Warm air from a circuit board, and dust, must stay away from the weighing cell inside our balance. Design the cover that goes over it; we build 3,000 balances a year.

x is from the middle, y from the pan's axis toward the cell's tail, z from the table. The cell fills x ±30, y -6 to 93 and z up to 67, or 67.8 when adjusted. Leads run along its sides and need 2 mm. The cover must touch none of this.

The base has M3 threads at (±39.5, 15), on lugs at z 15. Its floor is at z 9.5. The housing's deck is at z 72.9, but beyond y 82 the housing comes down to z 70.5, and from y 92.5 it slopes to 69.5 at y 95. The board's edge is at x -38 and its underside at z 25.9; it goes in after the cover.

A 6 mm pin rises through the top at (0, 0). A 2.5 mm hexagon key must reach screws at (±26, 42.5) from above. Cables leave toward the board at y 38 to 42, z 27 to 31, and are already fitted when the cover goes on. It carries no load.

The cover only has to keep air and dust off, so thin sheet will do: 0.76 mm galvanised steel, laser cut and folded into a box open below. It needs no tool of its own and no painting.

Outside it is 67 mm wide and 105 mm long, with its top at z 69. That leaves 2.7 mm beside the cell for the leads and 1.2 mm over the screw heads, of which adjusting uses 0.8 mm. The board's edge is 4.5 mm away, and the housing's slope 0.9 mm from the top fold at the tail.

Two feet, 18 mm long, fold outward onto the base's lugs, with a 1 mm slit at each end. Elsewhere the sides reach down to z 14, as the end flaps do. The corners are cut back 2.5 mm, so the folds don't run into each other.

A 9 mm hole leaves 1.5 mm round the pan's pin, which must never touch. Two 5 mm holes admit the hexagon key. On the board's side a notch 14 mm wide is open at the bottom, so the cover drops over cables already in place.

The sheet alone wouldn't keep air and dust out: 4.5 mm stands open under its edges, each corner has a 2.5 mm slot from top to bottom, and the notch faces the board. So a strip of soft foam, 4 mm wide and 6 mm high, goes on the base's floor under all four edges. They sink 1.5 mm into it, and the feet 0.5 mm; sides that stopped at z 18, where the slits end, would leave 8.5 mm open and miss it. Only 1 mm of the strip's width lies inside the cover, clear of the cell. Aluminium tape shuts the corners, the slits (from inside, as they run up past the foam) and, once the cover is on and before the board goes in, the notch round its cables. Only the holes in the top then stay open.

The part in FreeCAD (millimetres):

```python
"""Cell cover."""

import math

import FreeCAD as App
import Part
from FreeCAD import Vector

SIDES = (-1, 1)
LUG_Z = 15
TRIM_AT = (26, 42.5)
TRIM_Y = (38.5, 93)
COVER_X, COVER_Y, COVER_Z, COVER_T, COVER_FOOT = 33.5, (-10, TRIM_Y[1] + 2), 69, 0.76, (39.5, 15)
TRIMS = [(s * TRIM_AT[0], TRIM_AT[1]) for s in SIDES]


def block(x0, x1, y0, y1, z0, z1):
    return Part.makeBox(x1 - x0, y1 - y0, z1 - z0, Vector(x0, y0, z0))


def bore(at, along, d, depth):
    return Part.makeCylinder(d / 2, depth, Vector(*at), Vector(*along))


def rounded(points, place):
    """A face from corners (u, v) or (u, v, radius)."""
    places = [place(*p[:2]) for p in points]
    count = len(points)
    corners = []
    for i, p in enumerate(points):
        corner = places[i]
        if len(p) == 2:
            corners.append([corner])
            continue
        r = p[2]
        back = (places[i - 1] - corner).normalize()
        ahead = (places[(i + 1) % count] - corner).normalize()
        inward = (back + ahead).normalize()
        angle = back.getAngle(ahead) / 2
        reach = r / math.tan(angle)
        corners.append([
            corner + back * reach,
            corner + inward * (r / math.sin(angle) - r),
            corner + ahead * reach,
        ])
    edges = []
    for i, corner in enumerate(corners):
        if len(corner) == 3:
            edges.append(Part.Arc(*corner).toShape())
        edges.append(Part.LineSegment(corner[-1], corners[(i + 1) % count][0]).toShape())
    return Part.Face(Part.Wire(edges))


def mirrored(half):
    return half + [(-p[0], *p[1:]) for p in reversed(half)]


def across(points, half):
    """A side profile in y and z, from x = -half to half."""
    return rounded(points, lambda u, v: Vector(-half, u, v)).extrude(Vector(2 * half, 0, 0))


COVER_NOTCH, COVER_PORT = (34, 48, 33), 5  # for the wires: from, to, height; and for the trim's key
COVER_TAB, COVER_TIP, COVER_FLAP, COVER_RELIEF, COVER_HOLE = (6, 24), COVER_FOOT[0] + 4.5, 14, 2.5, 9
COVER_SLIT = 1  # parts the feet from the sides, so that they can fold

t, x, (y0, y1), tip = COVER_T, COVER_X, COVER_Y, COVER_TIP
hat = mirrored([(tip, LUG_Z + t), (x, LUG_Z + t, t), (x, COVER_Z, 2 * t)]) + mirrored([(tip, LUG_Z), (x - t, LUG_Z, 2 * t), (x - t, COVER_Z - t, t)])[::-1]
ends = [(y0, COVER_FLAP), (y0, COVER_Z, 2 * t), (y1, COVER_Z, 2 * t), (y1, COVER_FLAP), (y1 - t, COVER_FLAP), (y1 - t, COVER_Z - t, t), (y0 + t, COVER_Z - t, t), (y0 + t, COVER_FLAP)]

cover = rounded(hat, lambda u, v: Vector(u, y1 - COVER_RELIEF, v)).extrude(Vector(0, -(y1 - y0 - 2 * COVER_RELIEF), 0))
for a, b in ((y0, COVER_TAB[0]), (COVER_TAB[1], y1)):
    cover = cover.cut(block(-50, 50, a, b, 0, LUG_Z + 3))
# Beside the feet the sides come down into the foam on the base's floor
for a, b in ((y0 + COVER_RELIEF, COVER_TAB[0] - COVER_SLIT), (COVER_TAB[1] + COVER_SLIT, y1 - COVER_RELIEF)):
    for side in (-x, x - t):
        cover = cover.fuse(block(side, side + t, a, b, COVER_FLAP, LUG_Z + 3))
cover = cover.cut(block(-x - 2, -x + 2, *COVER_NOTCH[:2], 0, COVER_NOTCH[2]))
cover = cover.fuse(across(ends, x - COVER_RELIEF)).removeSplitter()

holes = [bore((*at, COVER_Z), (0, 0, -1), COVER_PORT, t) for at in TRIMS]
holes += [bore((0, 0, COVER_Z), (0, 0, -1), COVER_HOLE, t)]
holes += [bore((s * COVER_FOOT[0], COVER_FOOT[1], LUG_Z), (0, 0, 1), 3.4, t) for s in SIDES]
for hole in holes:
    cover = cover.cut(hole)

result = cover.removeSplitter()
Part.show(result)
```
